Design the roof of a lift-off burette hood. It stays fixed to the hood's front cover, and its rear only slips over a fixed tower. Heights are from the floor under the hood; distances back are from the cylinder's axis.

- Plan: a slot with round ends centred 0 and 59 mm back, flush with cover and tower. These are 54 mm wide at the floor and lean in 0.6° a side.
- Front cover, in ABS: top edge at 111 mm, 47.7 mm wide inside; it ends 52 mm back with a 4 mm round corner.
- Tower: shoulder at 106.8 mm. Above it a lip, 47.3 mm wide outside, stands up to 113 mm. It starts 48 mm back, so its front ends stand inside the cover.
- The cylinder's head, 24 mm across, reaches 114 mm.
- The hood rises 125 mm under a shelf, so nothing may stand above 135 mm.
- Spilled solvent must run off outside. Wiped with ethanol.
- The hood comes off often, without tools. 1,000 a year are needed.

One part has to make two different joints: a permanent one to the cover and a loose one to the tower. I mould it in ABS, which glues well to a cover of the same plastic.

At the front, a lip 3 mm deep drops inside the cover. It centres the lid and gives the glue a face to hold. At the rear the skirt comes down to 107 mm, outside the tower's lip, so liquid running down the lid stays outside. The recess behind that skirt is 6.5 mm high. The lip needs 6 mm of it, so the lid never stands on the lip's edge.

The roof falls 4 mm over 16 mm toward its edges, and spills run off these slopes. The ridge, 19.5 mm wide, and the top of the rear boss, 39 mm across, are flat: a film stays there until it is wiped off. The roof has no opening to let it in, but spills must run off here too, so both tops need a crown: 1 mm on the ridge and 2 mm on the boss, a fall of about 1 in 10, with the underside following. The boss then reaches 125 mm, still below 135 mm. As drawn, the roof is 2 mm thick at the top and about 2.8 mm on the slopes. Its underside is at 115 mm by the walls and higher in the middle, clear of the cylinder's head at 114 mm.

A low round boss over the rear makes the highest point, 123 mm, which is inside the 135 mm allowed.

The model, in FreeCAD:

```python
"""Cover lid. Its front is glued into the cover; its rear slips over the tower's lip."""

import FreeCAD as App
import Part
from FreeCAD import Vector
from math import radians, tan

RELIEF = 0.4
HOOD_R = 27
HOOD_L = 59
HOOD_H = 121
HOOD_WALL = 2
HOOD_DRAFT = 0.6
ROOF_H = 4
COVER_L = 52
COVER_H = 111
COVER_CORNER = 4
LID_SEAM = 40
TOWER_H = COVER_H - COVER_CORNER
TOWER_LIP = 6


def slope(angle):
    return tan(radians(angle))


def slab(x0, x1, y0, y1, z0, z1):
    return Part.makeBox(x1 - x0, y1 - y0, z1 - z0, Vector(x0, y0, z0))


def stadium(r, z0, z1, taper):
    """The burette's plan, about the cylinder's axis."""
    end_r = r - abs(z1 - z0) * slope(taper)
    (low, low_r), (high, high_r) = sorted([(z0, r), (z1, end_r)])
    half = Part.makeCone(low_r, high_r, high - low, Vector(0, 0, low), Vector(0, 0, 1), 180)
    front = half.rotated(Vector(0, 0, 0), Vector(0, 0, 1), 180)
    rear = half.translated(Vector(0, HOOD_L, 0))
    section = Part.makePolygon([
        Vector(-low_r, 0, low),
        Vector(low_r, 0, low),
        Vector(high_r, 0, high),
        Vector(-high_r, 0, high),
        Vector(-low_r, 0, low),
    ])
    middle = Part.Face(section).extrude(Vector(0, HOOD_L, 0))
    return middle.fuse(front).fuse(rear).removeSplitter()


def hood_body(inset):
    """Walls, a hipped roof, and the round boss over the rear."""
    foot = -1 if inset else 0
    eaves = HOOD_H - ROOF_H - inset
    eaves_r = HOOD_R - inset - (eaves - foot) * slope(HOOD_DRAFT)
    walls = stadium(HOOD_R - inset, foot, eaves, HOOD_DRAFT)
    roof = stadium(eaves_r, eaves, eaves + ROOF_H, 76)
    boss = Part.makeCone(24.5 - inset, 19.5 - inset / 2, ROOF_H + 2, Vector(0, HOOD_L, eaves))
    return walls.fuse(roof).removeSplitter().fuse(boss).removeSplitter()


def hood_zone(foot, top, z0, z1, corner):
    """All in front of a leaning seam, between two heights."""
    side = Part.makePolygon([
        Vector(-35, -40, z0),
        Vector(-35, foot, z0),
        Vector(-35, top, z1),
        Vector(-35, -40, z1),
        Vector(-35, -40, z0),
    ])
    zone = Part.Face(side).extrude(Vector(70, 0, 0))
    edges = [e for e in zone.Edges if e.CenterOfMass.distanceToPoint(Vector(0, top, z1)) < 0.01]
    return zone.makeFillet(corner, edges)


cover_zone = hood_zone(COVER_L - 1.5, COVER_L, -2, COVER_H, COVER_CORNER)

lip = stadium(HOOD_R - HOOD_WALL - 0.1 - COVER_H * slope(HOOD_DRAFT), COVER_H, COVER_H - 3, 1)
lip = lip.common(slab(-30, 30, -30, LID_SEAM - 10, 0, HOOD_H))

rebate = hood_body(HOOD_WALL)
rebate = rebate.common(slab(-30, 30, LID_SEAM + 4, 100, 0, TOWER_H + TOWER_LIP + 0.5))

seam = slab(-30, 30, LID_SEAM, LID_SEAM + 0.6, 0, HOOD_H + 5)
seam = seam.cut(hood_body(RELIEF))
seam = seam.cut(Part.makeCone(23, 23 + (HOOD_H + 6) * slope(0.1), HOOD_H + 6, Vector(0, HOOD_L, 0)))

lid = hood_body(0)
lid = lid.cut(cover_zone).cut(slab(-50, 50, -50, 100, -5, TOWER_H)).cut(seam)
lid = lid.fuse(lip).removeSplitter()
lid = lid.cut(hood_body(HOOD_WALL + 1.4).translated(Vector(0, 0, 1.4))).cut(rebate)

result = lid.removeSplitter()
Part.show(result)
```
